The mower charges by driving nose first into a dock, where sprung fingers press on two brass strips. I need the box that presents these strips and keeps rain off their leads.

Depth is measured forward from the flat front of its carrier, height from the strips' middle, x from the machine's middle.
- Strips: 16 × 60 mm, upright, on faces turned 45 degrees to each side, centred at x ±44, depth 51. Each has two screws, 30 mm apart, in brass sleeves 5 mm in diameter that pass the wall.
- Carrier: two 4.2 mm thread-forming screws come from behind at x 0, heights −56 and +48. The leads enter through a 24 mm hole at height −1.
- Bumper: its nose lies at depth 87. It must touch first.

Each finger presses with about 20 N; the circuit carries 25 A at 48 V. Sun, rain and mud. 300 a year.

Two live strips need an insulating body with slanted faces, a hollow for the leads and screw bosses. One ASA moulding gives all of these and stands the weather. It is open at the back, where the carrier closes it.

The box is 63 mm deep, so the bumper leads it by 24 mm. Its front corners are cut at 45 degrees into cheeks for the strips. The wall is 3 mm, which the fingers' 20 N hardly loads, and the outer edges are rounded to 4 mm. The side walls lean by 5 degrees, so the box leaves the mould easily.

Two cored bosses run from the open back to the front wall and take the carrier's screws, so no screw shows in front. The four holes for the sleeves are 5.2 mm. They stand at 45 degrees to the mould's opening and are drilled afterwards, which saves two slides. The gate is on a small land under the chin, where its mark faces the ground.

The part in build123d (millimetres):

```python
"""Contact box. x runs across from the machine's middle, y up, z forward.

The carrier's flat front, where depth is 0, lies at z = 11; the strips' middle, where height is 0, at y = 213."""

import math
from collections import namedtuple
from functools import cache
from build123d import *

Bore = namedtuple("Bore", "at along d depth kind sink", defaults=("plain", 0))
UP = (0, 0, 1)
DOWN = (0, 0, -1)
SIDES = (1, -1)  # left, right
PITCH = {3: 0.5, 4: 0.7, 5: 0.8, 6: 1, 8: 1.25, 10: 1.5}


def both(half):
    """A whole outline from its left half, which starts and ends beside the middle."""
    return [*half, *((-p[0], *p[1:]) for p in reversed(half))]


def oblong(x, y, width, length, r=0):
    """Corners of a rectangle about (x, y)."""
    return [(x + a * width / 2, y + b * length / 2, r)[:3 if r else 2] for a, b in ((-1, -1), (1, -1), (1, 1), (-1, 1))]


WALL, EDGE = 3, 5  # mouldings: wall, and usual radius of their outer edges; this box has 4
Block = namedtuple("Block", "base plan top side front slopes", defaults=((), (), ()))
LEAN = 2
WEB_H = 11
BOX_PLAN = both([(34, 150), (58, 176), (58, 244), (36, 268)])
CONTACT_BOX = Block(WEB_H, [(*p, 5) for p in BOX_PLAN], 74, [(168, 56), (186, 74), (244, 74.01), (258, 60)], both([(54, 52), (32, 74)]))
BOX_SHOULDERS = [Block(WEB_H, [(*p, 5) for p in oblong(s * 28, 258, 16, 25)], 58) for s in SIDES]  # they flank a sunk field in its top
BOX_GATE = Block(WEB_H, oblong(14, BOX_PLAN[0][1] + 1, 14, 2.4), WEB_H + 3)  # a land under its chin, on which the gate is cut off
BOX_SCREWS = [(0, 157), (0, 261)]
CONTACT_Z = 213
CONTACT_SLEEVE_D = 5


def facing(at, along):
    """The place of a screw or tool that enters at this point, its -z along the way."""
    return Plane(at, z_dir=-Vector(along)).location


def outline(points, plane=Plane.XY):
    """A polygon; a third number rounds that corner."""
    face = Face(Wire.make_polygon([p[:2] for p in points]))
    for r in dict.fromkeys(p[2] for p in points if len(p) > 2):
        corners = face.vertices()
        face = face.fillet_2d(r, [min(corners, key=lambda v: math.dist((v.X, v.Y), p[:2])) for p in points if p[2:] == (r,)])
    return plane * (face if face.normal_at().Z > 0 else -face)


def broken(profile):
    """A turned profile with its chamfers worked out: a third number breaks that corner."""
    points = []
    for before, here, after in zip([profile[-1], *profile], profile, [*profile[1:], profile[0]]):
        if len(here) == 2:
            points.append(here)
            continue
        for other in (before, after):
            step = here[2] / math.dist(here[:2], other[:2])
            points.append((here[0] + (other[0] - here[0]) * step, here[1] + (other[1] - here[1]) * step))
    return points


def turned(profile, holes=()):
    """A piece revolved about z from (radius, z) points, then drilled."""
    with BuildPart() as piece:
        revolve(outline(broken(profile), Plane.XZ), Axis.Z)
        drill(holes)
    return piece.part


def cone(r0, r1, z0, z1):
    return turned([(0, z0), (r0, z0), (r1, z1), (0, z1)])


def pilot(hole):
    """Diameter and full-width depth of the drill that makes a hole."""
    if hole.kind == "tap":
        return round(hole.d - PITCH[hole.d] + 0.01, 1), hole.depth + 2.5 * PITCH[hole.d]
    return (round(hole.d - (0.2 if hole.d < 13 else 0.5), 1), hole.depth + 0.5) if hole.kind == "ream" else (hole.d, hole.depth)


def drill(holes):
    """Cuts these holes in the piece that is being built, each with its drill's point."""
    for kind in dict.fromkeys(h[2:] for h in holes):
        hole = Bore(None, None, *kind)
        (core, deep), r, mouth = pilot(hole), hole.d / 2, max(hole.sink, hole.d) / 2
        shape = [(0, 1), (mouth, 1), (mouth, 0), (r, r - mouth), (r, -hole.depth), (core / 2, -hole.depth), (core / 2, -deep), (0, -deep - 0.3 * core)]
        tool = turned(list(dict.fromkeys(shape)))
        with Locations(*(facing(h.at, h.along) for h in holes if h[2:] == kind)):
            add(tool, mode=Mode.SUBTRACT)


def block(shape, wall=0, edge=EDGE, lean=LEAN):
    """A faceted body with rounded edges that runs on below its base; with wall, the room inside it."""
    middle = Vector(*(sum(p[k] for p in shape.plan) / len(shape.plan) for k in (0, 1)), shape.base)
    faces = [Plane((0, 0, shape.top)), Plane((0, 0, shape.base - 4 * edge), z_dir=DOWN)]
    for a, b in zip(shape.plan, [*shape.plan[1:], shape.plan[0]]):
        tilt = math.radians(a[2] if len(a) > 2 else lean)
        faces.append(Plane((*a[:2], shape.base), z_dir=Vector(b[1] - a[1], a[0] - b[0]).normalized() * math.cos(tilt) + Vector(UP) * math.sin(tilt)))
    slopes = [*(((0, *a), (0, *b), (1, *a)) for a, b in zip(shape.side, shape.side[1:])),
              *(((a[0], 0, a[1]), (b[0], 0, b[1]), (a[0], 1, a[1])) for a, b in zip(shape.front, shape.front[1:])), *shape.slopes]
    for a, b, c in ([Vector(p) for p in points] for points in slopes):
        normal = (b - a).cross(c - a).normalized()
        if abs(normal.Z) < 0.9999 or abs(a.Z - shape.top) > 0.1:
            faces.append(Plane(a, z_dir=normal if normal.Z > 0 else -normal))
    core = Solid.make_box(2000, 2000, 2000, Plane(middle - Vector(1000, 1000, 1000)))
    for face in faces:
        core = core.split(face.offset(-edge), Keep.BOTTOM)
    return core.offset_3d(None, edge - wall, kind=Kind.ARC)


def above(z):
    """Cuts off what lies under this height."""
    split(bisect_by=Plane.XY.offset(z), keep=Keep.TOP)


def pilot_holes(places, base, depth, d=3.4):
    """Cores the holes of thread-forming screws, up from the parting."""
    with Locations(*places):
        add(cone(d / 2 + depth / 200, d / 2 - depth / 200, base, base + depth), mode=Mode.SUBTRACT)


def screw_bosses(skin, places, base, height, pilot_d=3.4, depth=14, d=9):
    """Adds cored bosses that stand on the parting, as far as they lie inside skin."""
    with BuildPart() as bosses:
        with Locations(*places):
            add(cone(d / 2, d / 2 + height / 90, base, base + height))
        add(skin, mode=Mode.INTERSECT)
    add(bosses.part)
    pilot_holes(places, base, depth, pilot_d)


def contact_seat(side):
    """The middle of the box's slanted cheek."""
    return Plane((side * 44, CONTACT_Z, 62), (1, 0, -side), (side, 0, 1)).location


CONTACT_SCREWS = [(0, s * 15) for s in SIDES]
BOX_HOLES = [Bore(tuple((contact_seat(s) * Pos(p)).position), (-s, 0, -1), CONTACT_SLEEVE_D + 0.2, WALL + 1) for s in SIDES for p in CONTACT_SCREWS]


@cache
def box_skin():
    with BuildPart() as skin:
        add([block(shape, edge=4) for shape in (CONTACT_BOX, *BOX_SHOULDERS)])
        add(block(BOX_GATE, edge=0.5, lean=0.5))
        above(WEB_H)
        with BuildSketch(Plane.XY.offset(48)):  # ribs under the chin
            with Locations((0, 172)), GridLocations(9, 0, 7, 1):
                Rectangle(3.5, 24)
        ribs = extrude(amount=26, taper=1, mode=Mode.PRIVATE)
        add(ribs.split(Plane((0, 168, 59), z_dir=(0, -1, 1)), Keep.BOTTOM))
    return skin.part


drilled = True

with BuildPart() as box:
    add(box_skin())
    add([block(shape, WALL, edge=4) for shape in (CONTACT_BOX, *BOX_SHOULDERS)], mode=Mode.SUBTRACT)
    for place, depth in zip(BOX_SCREWS, (31, 40)):
        screw_bosses(block(CONTACT_BOX, WALL / 2, edge=4), [place], WEB_H, 60, depth=depth, d=8)
    drill(BOX_HOLES if drilled else [])

result = box.part
```
